The push rod of an electric cylinder slides in a plain 22 mm bush and a wiper. Positions are from its rear end; its front face lies at 670 mm.

The rear screws into an adapter, M22 x 1 over 15 mm and then a 22 H7 socket from 18 to 30 mm. An end piece with an M18 x 1 thread 20.5 mm long goes into the front. Both joints are tightened to 40 N m. A 12 mm screw with a 13.8 mm slider on its tip runs inside. At the end of travel the bush comes within 42.5 mm of the rear end.

It carries 1,000 N along its length. With 69 N hung 332 mm ahead of the bush, and its rear held 387 mm behind, it may dip 1 mm. By misuse it sees 62 N m at the bush and 37 N m at 16.5 mm. 1,000 a year, indoors.

Hollow piston rod in C45 is sold ground and hard chromed, in 22 mm with a 4 mm wall. Its 14 mm bore suits the slider, so the running faces stay as bought and only ends and flats are cut.

Under 69 N it bends 69 x 332² x 719 / (3 x 210,000 x 9,613) = 0.90 mm. The misuse moment gives 71 MPa at the bush.

The rear thread is cut on the full diameter, which keeps the most steel. Its relief is a round R2 groove, 20.5 mm at the bottom; 37 N m give 56 MPa there, with no sharp corner. The full rod ahead of it fills the socket.

Spanner flats, 19 mm across, lie from 31 to 40 mm: clear of the socket and 2.5 mm short of the bush at the end of travel. They leave 2.5 mm of wall. The front is tapped 22 mm deep and bored to 26.

The part in FreeCAD (millimetres):

```python
"""Rod. z = 0 is its rear end."""

import FreeCAD as App
import Part
from FreeCAD import Vector

EDGE = 0.4  # edge break
LEAD_IN = 0.5  # chamfer round the front end
ROD_D = 22
ROD_PLAY = 0.03
ROD_L = 670
ROD_BORE = 14
FINE = 1  # pitch of both threads
RELIEF = 1.5
NECK_R, NECK_L = 2, 3  # the reliefs that the rod's bending passes through are round grooves
THREAD_LEAD_IN = 0.7
TAIL_L = 15  # M22 x 1, on the rod's full diameter
NOSE_D = 18
NOSE_THREAD = (22, 26)  # tapped, bored
ADAPTER_L = 35
ADAPTER_FLOOR = 5
ROD_FLATS, ROD_FLAT_L, ROD_FLAT_R = 19, 9, 1  # just ahead of the adapter, where they never reach the bush
ROD_FLAT_Z = ADAPTER_L - ADAPTER_FLOOR + 1


def half_section(*corners):
    """Half the section of a round piece, from corners (diameter, z) or (diameter, z, chamfer)."""
    ends = [Vector(d / 2, 0, z) for d, z, *_ in corners]
    points = []
    for i, (d, z, *size) in enumerate(corners):
        p = ends[i]
        if size:
            for q in (ends[i - 1], ends[(i + 1) % len(ends)]):
                points.append(p + (q - p).normalize() * size[0])
        else:
            points.append(p)
    return Part.Face(Part.makePolygon(points + points[:1]))


def round_neck(thread_d, z):
    """A thread's relief with no corner in it; z is its middle."""
    return Part.makeTorus((thread_d - RELIEF) / 2 + NECK_R, NECK_R, Vector(0, 0, z))


d, neck = ROD_D - ROD_PLAY, TAIL_L + NECK_L / 2
tapped, bored = ROD_L - NOSE_THREAD[0], ROD_L - NOSE_THREAD[1]
rod = half_section(
    (ROD_BORE, 0, EDGE), (ROD_D, 0, THREAD_LEAD_IN), (ROD_D, neck), (d, neck),
    (d, ROD_L, LEAD_IN), (NOSE_D, ROD_L), (NOSE_D, tapped), (NOSE_D - FINE, tapped), (NOSE_D - FINE, bored), (ROD_BORE, bored),
).revolve(Vector(0, 0, 0), Vector(0, 0, 1), 360)
rod = rod.cut(round_neck(ROD_D, neck))
for y in (-ROD_FLATS / 2 - ROD_FLAT_L, ROD_FLATS / 2):
    flat = Part.makeBox(ROD_D, ROD_FLAT_L, ROD_FLAT_L, Vector(-ROD_D / 2, y, ROD_FLAT_Z))
    flat = flat.makeFillet(ROD_FLAT_R, [e for e in flat.Edges if abs(e.Length - ROD_D) < 1e-6])
    rod = rod.cut(flat)

result = rod
Part.show(result)
```
